Top of a 26 g indoor toy quadcopter. It guards four rotors. Datum: craft's centre, ground z = 0, nose -y. Angles: rear left rotor; mirror the others.

- Rotors: (±26, ±22.7), 32 across, top z 26.1. Keep out a 12 mm rod from above or beside; pass air.
- Frame hoops: radii 19.5 to 20.5, top z 20.7. Gaps of 21° at -63°, 27° and 107.5° each hold a bar, radius 17.6 to 18.4, z 20.2 to 21.2, and a lug below, 4.1 wide outside, 5.2 inside, top z 18.7.
- Frame panels: radius 20.05, 207° to 245°, top z 23.2.
- Frame's nose and tail: gaps for the shell's aprons, 11.2 wide, beyond y ±25.4, down to its underside at z 17.8.
- Screws 1.4 x 7: (±5.3, ±16.5), 4.1 mm above z 20.7.
- Nose tab: 5.9 wide, round head at z 22.9. Back its lens at y -24.5.
- Board: top z 21; restrain at y ±21.
- Foam: 5 x 5, at (0, 14); press to z 24.65.
- Tail lever: sweeps 2.8, top z 22.05. Two 1.3 mm power leads pass out under it, side by side, z 18.9 to 20.2.
- Drop: 850 mm.
- 200,000 yearly.

The shell must stop a rod yet let the rotors breathe, and flex in a drop. I mould it in polypropylene, with 1 mm walls and a 0.9 mm deck.

Three bars each way, 0.8 mm wide at 10.75 mm pitch, leave 9.95 mm between them, less than the rod. Their crossings are blended. The top is a shallow dome, 31 mm above ground at its highest.

Three posts per ring stand in the hoop's gaps. Each has a rib with a 2.4 mm wide barb that catches 0.7 mm under the bar. The openings in the grid let the mould's steel reach these barbs, so no slides are needed. Four 3 mm bosses with 1.1 mm pilots take the screws.

The body walls are open where the frame's panels fill them. Under the deck, two ribs stand 0.2 mm behind the lens, four ledges 0.2 mm above the board, and a square socket with a cross inside grips the foam and presses it down. A notch, 3.7 mm wide at its head, frees the tail lever.

CAD program (build123d, mm):

```python
"""Upper shell."""

import math
from functools import cache
from build123d import *

ROTOR_X, ROTOR_Y = 26, 22.7
DIAGONAL = math.degrees(math.atan2(ROTOR_Y, ROTOR_X))
DRAFT = 0.8
SHUT_DRAFT = 3  # where steel shuts on steel
SLIDE_DRAFT = 0.5  # in bores
WALL = 0.8
PLAY = 0.2  # between the two mouldings
RING_IN, RING_OUT = 19.5, 20.5
NOSE_Y, NOSE_R, WING_X, WING_R = 26.5, 1, 19, 2
LINK_IN, LINK_OUT, LINK_R = 29.7, 30.8, 0.4
BODY_WALL = 1
HOOP_LOW, HOOP_TOP = 17.8, 20.7
TOP, CROWN_R, EDGE_R = 31, 750, 0.28
DECK = 0.9
WALLS_TRUE_AT = 27  # the drafted walls have the outline's sizes at this height
RIM_HIGH, WINDOW_R = 2.3, 1.1
GRID_PITCH, BAR_SUNK, KNOT_R = 10.75, 0.55, 0.7
BAR_WIDE, BAR_HIGH, BAR_R = 0.8, 1, 0.2  # over the least wall that the mould fills
POSTS, POST_SPAN = (-63, 27, 107.5), 20
LAST_WINDOW_END = 166.5
PANEL_FROM, PANEL_TO, PANEL_Z, PANEL_RECESS = 206, 246, 23.4, 0.5
APRON_HALF = 5.4
LUG_WIDE, LUG_HIGH = 4.1, 0.9
LUG_ROOT = 5.2
HOOK_WIDE, HOOK_FACE, HOOK_Z, HOOK_CATCH, HOOK_TOP = 2.4, 18.5, 20, 0.8, 25
KEEPER_IN = 17.6
LEDGE_Y, LEDGE_IN = 21, 4.2
LENS_Z = 22.9
BEZEL_D = 5.9
LENS_FLANGE = 1
BACKSTOP_X, BACKSTOP_DEEP = 1.2, 3.6
SCREW_LONG = 7
PILOT_D = 1.1
BOSS_D = 3
SHELL_SCREW_X = 5.3
SHELL_SCREW_Y = 16.5
BOARD_Z, BOARD_THICK, BOARD_GAP = 20.2, 0.8, 0.35
BOARD_TOP = BOARD_Z + BOARD_THICK
SWITCH_SIZE = (6.7, 2.6, 1.4)
SWITCH_TRAVEL = 1.5
LEVER_SIZE = (1.3, 4, 0.7)
BARO_AT, BARO_HIGH = (0, 14), 0.95
FOAM_R = 0.5
FOAM_THICK = 4
FOAM_SQUEEZE = 1.3
FOAM_SOCKET = 4.4
FOAM_Z = BOARD_TOP + BARO_HIGH - FOAM_SQUEEZE / 2
LOW = (Align.CENTER, Align.CENTER, Align.MIN)
RING = Location((ROTOR_X, ROTOR_Y, 0))


def lean(height, angle=DRAFT):
    return height * math.tan(math.radians(angle))


def polar(r, angle):
    return r * math.cos(math.radians(angle)), r * math.sin(math.radians(angle))


def outline(*points):
    """A polygon. A third number rounds that corner."""
    with BuildSketch() as sketch:
        Polygon(*[p[:2] for p in points], align=None)
        for x, y, radius in (p for p in points if len(p) == 3):
            fillet(sketch.vertices().sort_by_distance((x, y))[0], radius)
    return sketch.sketch


def oblong(x0, x1, y0, y1):
    return outline((x0, y0), (x1, y0), (x1, y1), (x0, y1))


def disc(d, x=0, y=0):
    with BuildSketch() as sketch:
        with Locations((x, y)):
            Circle(d / 2)
    return sketch.sketch


def sector(r0, r1, start, end):
    with BuildSketch() as sketch:
        with BuildLine():
            inner = CenterArc((0, 0), r0, start, end - start)
            outer = CenterArc((0, 0), r1, start, end - start)
            Line(inner @ 0, outer @ 0)
            Line(inner @ 1, outer @ 1)
        make_face()
    return sketch.sketch


def prism(sketch, z0, z1, angle=0, true_at=None):
    """The sketch from z0 to z1. With an angle it narrows downward (upward, if negative), and has the sketch's size at true_at, or else at z1."""
    with BuildPart() as body:
        extrude(Pos(0, 0, z0) * sketch, z1 - z0, dir=(0, 0, 1))
        if angle:
            draft([f for f in body.faces() if abs(f.normal_at().Z) < 0.01], Plane.XY.offset(z1 if true_at is None else true_at), -angle)
    return body.part


def web(profile, thick, angle=0, true_at=0):
    """An upright plate through the (x, z) points of profile, thick across y at true_at and thinner below."""
    with BuildPart() as body:
        extrude(Plane.XZ * outline(*profile), thick / 2, both=True)
        if angle:
            draft(body.faces().filter_by(Axis.Y), Plane.XY.offset(true_at), -angle)
    return body.part


def fore_and_aft(profile, thick, angle=0, true_at=0):
    """The same through (y, z) points, thick across x."""
    return Rot(0, 0, 90) * web(profile, thick, angle, true_at)


def turned(profile, start=0, end=360):
    """The (r, z) points of profile, revolved about z."""
    with BuildPart() as body:
        revolve(Rot(0, 0, start) * Plane.XZ.location * outline(*profile), Axis.Z, end - start)
    return body.part


def both_sides(shape):
    with BuildPart() as pair:
        add(shape)
        mirror(about=Plane.YZ)
    return pair.part


def all_corners(shape):
    with BuildPart() as four:
        add(both_sides(shape))
        mirror(about=Plane.XZ)
    return four.part


@cache
def crown(drop):
    """All that lies more than drop under the gently domed top."""
    with BuildPart() as body:
        with Locations(Location((0, 0, TOP - drop - CROWN_R), (0, 90, 0))):
            Sphere(CROWN_R)
        Box(6 * ROTOR_X, 6 * ROTOR_Y, TOP + 1, align=LOW, mode=Mode.INTERSECT)
    return body.part


def crown_z(x, y):
    return TOP - (x * x + y * y) / (2 * CROWN_R)


def panels(inset):
    """The middle of each body wall stands back a little from the ring."""
    more = math.degrees(inset / RING_IN) * 0.8
    with BuildSketch() as sketch:
        add(RING * sector(RING_IN - 1, RING_IN + PANEL_RECESS + inset, PANEL_FROM - more, PANEL_TO + more))
        mirror(about=Plane.YZ)
        mirror(about=Plane.XZ)
    return sketch.sketch


@cache
def cage_outline():
    """Four rings, the waisted deck between them, and the links that join the rings along the sides."""
    with BuildSketch() as sketch:
        Rectangle(2 * WING_X, 2 * NOSE_Y)
        Rectangle(2 * LINK_OUT, ROTOR_Y)
        with GridLocations(2 * ROTOR_X, 2 * ROTOR_Y, 2, 2):
            Circle(RING_OUT)
            Circle(RING_IN, mode=Mode.SUBTRACT)
        with GridLocations(LINK_IN + WING_X, 0, 2, 1):
            Rectangle(LINK_IN - WING_X, ROTOR_Y, mode=Mode.SUBTRACT)
        for x, radius in ((WING_X, WING_R), (LINK_IN, LINK_R), (LINK_OUT, LINK_R)):
            fillet([v for v in sketch.vertices() if abs(abs(v.X) - x) < 0.01], radius)
        fillet([v for v in sketch.vertices() if abs(abs(v.Y) - NOSE_Y) < 0.01], NOSE_R)
        add(panels(0), mode=Mode.SUBTRACT)
    return sketch.sketch


def body_outline(inset):
    """The cross between the rings, inset from its outer faces."""
    with BuildSketch() as sketch:
        Rectangle(2 * (WING_X - inset), 2 * (NOSE_Y - inset))
        with GridLocations(2 * ROTOR_X, 2 * ROTOR_Y, 2, 2):
            Circle(RING_IN + inset, mode=Mode.SUBTRACT)
        fillet(sketch.vertices().group_by(lambda v: round(abs(v.X), 2))[-1], WING_R - inset)
        add(panels(inset), mode=Mode.SUBTRACT)
    return sketch.sketch


def bar(reach, y, high):
    """A rounded bar along x, from one side of reach to the other: an arc that follows the dome."""
    span = (reach & oblong(-3 * ROTOR_X, 3 * ROTOR_X, y - 0.01, y + 0.01)).bounding_box()
    pivot = Axis((0, 0, TOP - CROWN_R), (0, 1, 0))
    with BuildSketch(Plane.YZ) as section:
        with Locations((y, crown_z(0, y) - BAR_SUNK)):
            RectangleRounded(BAR_WIDE, high, BAR_R)
    with BuildPart() as arc:
        revolve(section.sketch.rotate(pivot, math.degrees(span.min.X / CROWN_R)), pivot, math.degrees(span.size.X / CROWN_R))
    return arc.part


def knot(x, y):
    """The four blends where two bars cross."""
    reach = BAR_WIDE / 2 + KNOT_R - 0.05
    with BuildSketch() as star:
        Rectangle(2 * reach - 0.1, 2 * reach - 0.1)
        with GridLocations(2 * reach, 2 * reach, 2, 2):
            Circle(KNOT_R, mode=Mode.SUBTRACT)
    dome = Plane((x, y, crown_z(x, y) - BAR_SUNK), z_dir=(x, y, CROWN_R), x_dir=(CROWN_R, 0, -x))
    return dome.location * Rot(0, 0, DIAGONAL) * prism(star.sketch, BAR_R / 2 - BAR_HIGH / 2 + 0.05, BAR_HIGH / 2 - BAR_R / 2 - 0.05)


def grid():
    """Three bars each way, laid along the craft's diagonal. They end in rim, wing and link."""
    middle = (RING_IN + RING_OUT) / 2
    reach = disc(2 * middle) + sector(RING_IN, middle + PANEL_RECESS, PANEL_FROM - 2, PANEL_TO + 2) + oblong(WING_X - 0.5 - ROTOR_X, (LINK_IN + LINK_OUT) / 2 - ROTOR_X, 0.1 - ROTOR_Y, -RING_IN + 2)
    with BuildPart() as lattice:
        for angle, high in ((DIAGONAL, BAR_HIGH), (DIAGONAL + 90, BAR_HIGH - 0.1)):
            across = (Rot(0, 0, -angle) * RING).position.Y
            add([Rot(0, 0, angle) * bar(Rot(0, 0, -angle) * RING * reach, across + k * GRID_PITCH, high) for k in (-1, 0, 1)])
        crossings = [(RING * Rot(0, 0, DIAGONAL) * place).position for place in GridLocations(GRID_PITCH, GRID_PITCH, 3, 3).local_locations]
        add([knot(p.X, p.Y) for p in crossings])
    return lattice.part


def window(start, end):
    """The opening between two posts. Its head follows the dome."""
    head = Plane((0, 0, crown_z(ROTOR_X, ROTOR_Y) - RING_OUT**2 / (2 * CROWN_R) - RIM_HIGH), z_dir=(ROTOR_X, ROTOR_Y, CROWN_R))
    with BuildPart() as opening:
        add(prism(sector(RING_IN - 0.3, RING_OUT + 0.3, start, end), HOOP_LOW - 1, TOP, -DRAFT, HOOP_TOP))
        split(bisect_by=head, keep=Keep.BOTTOM)
        fillet(opening.faces().sort_by(Axis.Z)[-1].edges().filter_by(GeomType.LINE), WINDOW_R)
    return opening.part


def hook():
    """A rib down the inside of a post, with a barb that snaps under the hoop's keeper."""
    tip, foot, head, back, rib = HOOK_FACE - HOOK_CATCH, HOOP_LOW + LUG_HIGH + PLAY, TOP - 2.5, RING_IN + 0.4, RING_IN - 0.25
    profile = [(back, foot), (back, head), (rib + lean(head - HOOK_TOP), head), (rib, HOOK_TOP + 0.6), (HOOK_FACE + lean(HOOK_TOP - HOOK_Z), HOOK_TOP), (HOOK_FACE, HOOK_Z), (tip, HOOK_Z), (tip, HOOK_Z - 0.3),
               (HOOK_FACE + 0.1, foot)]
    return web(profile, HOOK_WIDE, SHUT_DRAFT, HOOK_Z)


def lug_outline(grow=0):
    """The lug under a post widens toward its root, behind the post's face."""
    root, face = LUG_ROOT / 2 + grow, LUG_WIDE / 2 + grow
    half = [(KEEPER_IN + WALL, root), (RING_IN, root), (RING_OUT - 0.3, face), (RING_OUT + 1, face)]
    return outline(*[(x, -y) for x, y in half], *reversed(half))


def bezel_outline(grow=0):
    """The round-headed tab that carries the lens, in x and z."""
    r = BEZEL_D / 2 + grow
    foot = r + lean(LENS_Z - HOOP_LOW + grow)
    with BuildSketch() as sketch:
        with BuildLine():
            head = CenterArc((0, LENS_Z), r, DRAFT, 180 - 2 * DRAFT)
            Polyline(head @ 1, (-foot, HOOP_LOW - grow), (foot, HOOP_LOW - grow), head @ 0)
        make_face()
    return sketch.sketch


def quarter():
    """The rear left quarter of the plan."""
    return oblong(0, ROTOR_X + RING_OUT + 1, 0, ROTOR_Y + RING_OUT + 1)


def at_posts(shape):
    return [RING * Rot(0, 0, angle) * shape for angle in POSTS]


def pilot(depth):
    """A screw's hole, countersunk and tapered for its core pin. It has its size halfway along the thread."""
    r, half = PILOT_D / 2, SCREW_LONG / 3
    return turned([(0, 0), (r + 0.3, 0), (r + lean(half - 0.3, SLIDE_DRAFT), -0.3), (r - lean(depth - half, SLIDE_DRAFT), -depth), (0, -depth)])


def shell_quarter():
    half = POST_SPAN / 2
    starts, ends = [a + half for a in POSTS], [a - half for a in POSTS[1:]] + [LAST_WINDOW_END]
    side = RING.position + Vector(polar(RING_OUT + 1, POSTS[0] - half))
    with BuildPart() as shell:
        add(prism(cage_outline(), HOOP_LOW, TOP + 1, DRAFT, WALLS_TRUE_AT) & prism(quarter(), 0, TOP + 1))
        add(crown(0), mode=Mode.INTERSECT)
        fillet([e for e in shell.faces().filter_by(GeomType.SPHERE).sort_by(SortBy.AREA)[-1].edges() if min(e.center().X, e.center().Y) > 0.01], EDGE_R)
        add([RING * window(start, end) for start, end in zip(starts, ends)], mode=Mode.SUBTRACT)
        add(at_posts(prism(lug_outline(PLAY), HOOP_LOW - 1, HOOP_LOW + LUG_HIGH + PLAY)), mode=Mode.SUBTRACT)
        # body walls and links stand on the frame; only the aprons of nose and tail reach down to its underside
        add(prism(outline((0, 0), (side.X, 0), (side.X, side.Y), (ROTOR_X, ROTOR_Y), (APRON_HALF + 2, NOSE_Y + 1), (APRON_HALF, NOSE_Y + 1), (APRON_HALF, NOSE_Y - 2), (0, NOSE_Y - 2)), HOOP_LOW - 1, HOOP_TOP),
            mode=Mode.SUBTRACT)
        add(RING * prism(sector(RING_IN, RING_OUT + 1, PANEL_FROM + 0.6, PANEL_TO - 0.6), HOOP_LOW, PANEL_Z, -SHUT_DRAFT), mode=Mode.SUBTRACT)
        add(prism(body_outline(BODY_WALL), HOOP_LOW - 1, TOP, -DRAFT, WALLS_TRUE_AT) & crown(DECK), mode=Mode.SUBTRACT)
        add([grid(), *at_posts(hook())])
        add(prism(disc(BOSS_D, SHELL_SCREW_X, SHELL_SCREW_Y), HOOP_TOP, TOP - DECK + 0.2, DRAFT, HOOP_TOP))
        add(prism(ledge(), BOARD_TOP + PLAY, TOP - DECK, DRAFT, BOARD_TOP))  # keeps the board's end down
        add(Location((SHELL_SCREW_X, SHELL_SCREW_Y, HOOP_TOP), (180, 0, 0)) * pilot(TOP - DECK - 0.2 - HOOP_TOP), mode=Mode.SUBTRACT)  # it cores the boss to the deck
    return shell.part


def ledge():
    return oblong(LEDGE_IN, ROTOR_X - RING_IN - 0.5, LEDGE_Y - WALL / 2, LEDGE_Y + WALL / 2)


def lens_backstop():
    """Two ribs behind the lens's flange take a knock on the nose. The light passes between them."""
    wall, front = BODY_WALL / 2 - NOSE_Y, BODY_WALL + LENS_FLANGE + PLAY - NOSE_Y
    low, tie, top, back = LENS_Z - 0.5, LENS_Z + BEZEL_D / 2 + 0.5, TOP - DECK, front + BACKSTOP_DEEP
    profile = [(wall, tie), (front, tie), (front + lean(tie - low), low + 0.6), (front + 0.6, low), (front + 1.6, low), (back, tie), (back + lean(top - tie), top), (wall, top)]
    return both_sides(Pos(BACKSTOP_X, 0) * fore_and_aft(profile, WALL, DRAFT, low))


def foam_socket():
    """It grips the foam, and its cross presses the foam on to the barometer's lid."""
    top, stop = TOP - DECK + 0.2, FOAM_Z + FOAM_THICK - FOAM_SQUEEZE / 2
    with BuildSketch() as ring:
        RectangleRounded(FOAM_SOCKET + 2 * WALL, FOAM_SOCKET + 2 * WALL, FOAM_R + WALL)
        RectangleRounded(FOAM_SOCKET, FOAM_SOCKET, FOAM_R, mode=Mode.SUBTRACT)
    with BuildSketch() as cross:
        with PolarLocations(0, 2, angular_range=180):
            Rectangle(FOAM_SOCKET + WALL, WALL)
    with BuildPart() as socket, Locations(BARO_AT):
        add([prism(ring.sketch, stop - 2, top, DRAFT, stop), prism(cross.sketch, stop, top, DRAFT, stop)])
    return socket.part


@cache
def make_upper_shell():
    notch = (LEVER_SIZE[0] + SWITCH_TRAVEL) / 2 + BOARD_GAP + 0.1
    with BuildPart() as shell:
        add(all_corners(shell_quarter()))
        add([foam_socket(), lens_backstop()])
        extrude(Plane.XZ.offset(NOSE_Y - 2) * bezel_outline(PLAY), 3, dir=(0, -1, 0), mode=Mode.SUBTRACT)
        add(prism(oblong(-notch, notch, NOSE_Y - 2, NOSE_Y + 1), HOOP_LOW - 1, BOARD_TOP + SWITCH_SIZE[2] + 0.1, -SHUT_DRAFT), mode=Mode.SUBTRACT)  # for the switch's lever and the power leads
    return shell.part


result = make_upper_shell()
```
